Barrel of a double-acting air cylinder. The piston runs in it, and it carries the rear hose connection. All positions are in mm from its mouth, which butts on the front cover.

- Front cover's spigot: 4.01 across up to 4.25, with a groove 3.6 across in its first 0.6 and a flank up to 0.9. An O-ring sits at 2.5 to 3.4. The tube must stay square on it for good; no repair is planned.
- Piston: 5.8 long over washers 3.5 across, rubber cups and a stainless land of 3.94. It starts at the spigot's end and needs 5.25 of travel, then a firm stop for 80 N.
- A rivet head, 2 across, stands 0.4 behind the piston.
- Rear connection: male M3 x 0.35, 3.1 long, with a flange 5 across.
- Air 0.7 MPa, proof 1.2 MPa; damp wiping.
- Overall length up to 22. Yearly need: 10,000.

The bore has to be smooth for the cups and a good partner for a stainless land, so I choose phosphor bronze, nickel plated outside. Thick-walled tube is sawn, tapped at the rear, then drilled to a floor, reamed and honed to 4.0 mm.

The depth is 4.25 + 5.8 + 5.25 = 15.3 mm, and the floor is the stop. Its last 0.5 mm is 3.8 mm across, out of reach of reamer and hone; the washer still enters, and the cups stay short of it. The end wall is 3.7 mm thick. It takes the 3.1 mm stub and the 0.4 mm rivet head with 0.2 mm between them.

Outside it measures 5 mm. At proof pressure the 0.5 mm wall sees 1.2 × 4 / (2 × 0.5) = 4.8 MPa.

The mouth is turned to a lip with a 0.3 mm wall. After pressing on, a roller folds it into the spigot's groove, which holds the tube without a thread in so thin a wall.

The model, in build123d:

```python
"""Tube. Origin in its mouth, which butts on the block and is drawn with its lip rolled into the front cover's groove."""

from build123d import *

BORE = 4
STROKE = 5
OVERTRAVEL = 0.25  # outward; puts the travel in the middle of its 5 to 5.5
EDGE = 0.1  # broken edges
SPIGOT_L = 4.25  # its end stops the piston
CRIMP_D = 3.6
CRIMP_L = 0.6
CRIMP_FLANK = 0.3
HUB_L = 1.6
LAND_L = 1
SPOOL_L = 2 * HUB_L + LAND_L
PISTON_WASHER_T = 0.8
PISTON_L = SPOOL_L + 2 * PISTON_WASHER_T
TUBE_D, TUBE_L = 5, 14 + STROKE
NECK_D, NECK_L, NECK_CONE_L = 4.2, 0.5, 0.6  # a lip, turned thin, which the roller folds in without thinning it
MOUTH_LEAD, MOUTH_LEAD_L = 0.15, 0.25  # for the cups and the O-ring; clears the groove's root
BORE_L = SPIGOT_L + PISTON_L + STROKE + OVERTRAVEL  # its floor stops the piston
RUN_OUT_D, RUN_OUT_L = 3.8, 0.5  # below the reach of reamer and hone
STUB_D = 3


def section(outline):
    """The half section between an outline and the axis."""
    with BuildSketch(mode=Mode.PRIVATE) as half:
        with BuildLine():
            Polyline((outline[0][0], 0), *outline, *([(outline[-1][0], 0)] if outline[-1][1] else []), close=True)
        make_face()
    return half.sketch


def bore_end_outline():
    """From the end of the honed bore to the tube's rear face."""
    return [
        (BORE_L - RUN_OUT_L, BORE / 2), (BORE_L - RUN_OUT_L, RUN_OUT_D / 2), (BORE_L, RUN_OUT_D / 2),
        (BORE_L, STUB_D / 2), (TUBE_L - EDGE, STUB_D / 2), (TUBE_L, STUB_D / 2 + EDGE),
    ]


outside, inside = TUBE_D / 2, BORE / 2
with BuildPart() as tube:
    revolve(section([
        (0, NECK_D / 2), (NECK_L, NECK_D / 2), (NECK_L + NECK_CONE_L, outside),
        (TUBE_L - EDGE, outside), (TUBE_L, outside - EDGE),
    ]), Axis.X)
    # Lip, bore, floor and the thread for the rear cover
    revolve(section([
        (0, CRIMP_D / 2 + MOUTH_LEAD), (MOUTH_LEAD_L, CRIMP_D / 2), (CRIMP_L, CRIMP_D / 2), (CRIMP_L + CRIMP_FLANK, inside),
        *bore_end_outline(),
    ]), Axis.X, mode=Mode.SUBTRACT)

result = tube.part
```
